Please design the plate that closes the top of a welded column and joins it to the swivel spindle above.

Datum: the swivel axis and your top face. The spindle's flange is 130 mm across and sits on that face, with a 60 mm spigot reaching 5 mm down. Six M10 screws come from above on a 104 mm circle, the first at 30° from the front. A stop peg's M12 stud comes down at 53 mm from the axis, straight to the front, and reaches 11.5 mm deep. Below you is a 75 mm square steel tube with a 3 mm wall, with stiffening plates 102 mm wide on two sides.

The joint carries about 70 kg hanging and up to 330 N m of tilting moment. The peg adds knocks of 72 N m. The spindle must run true to the column. Indoor use, 20 a year.

The column is mild steel and this plate is welded to it, so I use S235, laser-cut as a 130 mm disc to match the spindle's flange.

The threads set the thickness. At 330 N m the worst of six screws on a 52 mm radius takes 2 x 330 / (6 x 0.052) = 2.1 kN, which is little for an M10. But the stop peg's stud needs 11.5 mm of thread, so the plate is 12 mm. That also gives the M10s 1.2 diameters and does without nuts, four of which would foul the tube.

All the threaded holes fall just outside the 75 mm tube. Welding pulls the disc out of true, so the top face, the 60 mm bore and the threads are finished afterwards, from the column. The spindle's flange sits on that face, so it is milled square to the column; the disc is cut from 15 mm plate to leave 3 mm for this, and 12 mm remain. The bore goes right through, with a 1 mm chamfer at the top to lead the spigot in.

The part in FreeCAD (millimetres):

```python
"""Column flange. z = 0 is its underside, so the top face, the datum, lies at z = 12; x points to the front."""

import math
import FreeCAD as App
import Part
from FreeCAD import Vector

SWIVEL_FLANGE_D = 130
SWIVEL_FLANGE_T = 12
SWIVEL_SPIGOT = 60
SWIVEL_PCD = 104
SWIVEL_SCREWS = [(SWIVEL_PCD / 2 * math.cos(math.radians(a)), SWIVEL_PCD / 2 * math.sin(math.radians(a))) for a in range(30, 360, 60)]
PEG_R = 53
PEG_THREAD = 12
NZ = Vector(0, 0, -1)


def hole(at, along, d, depth, lead=0.0):
    tool = Part.makeCylinder(d / 2, depth, at, along)
    if lead:
        tool = tool.fuse(Part.makeCone(d / 2 + lead, d / 2, lead, at, along))
    return tool


def holes(spots, d, t, lead=0.0):
    """Through a plate that lies from z = 0 to t."""
    return [hole(Vector(x, y, t), NZ, d, t, lead) for x, y in spots]


def make_column_flange():
    flange = Part.makeCylinder(SWIVEL_FLANGE_D / 2, SWIVEL_FLANGE_T)
    tools = holes([(0, 0)], SWIVEL_SPIGOT, SWIVEL_FLANGE_T, 1)
    tools += holes(SWIVEL_SCREWS, 10, SWIVEL_FLANGE_T)
    tools += holes([(PEG_R, 0)], PEG_THREAD, SWIVEL_FLANGE_T)
    for tool in tools:
        flange = flange.cut(tool)
    return flange.removeSplitter()


result = make_column_flange()
Part.show(result)
```
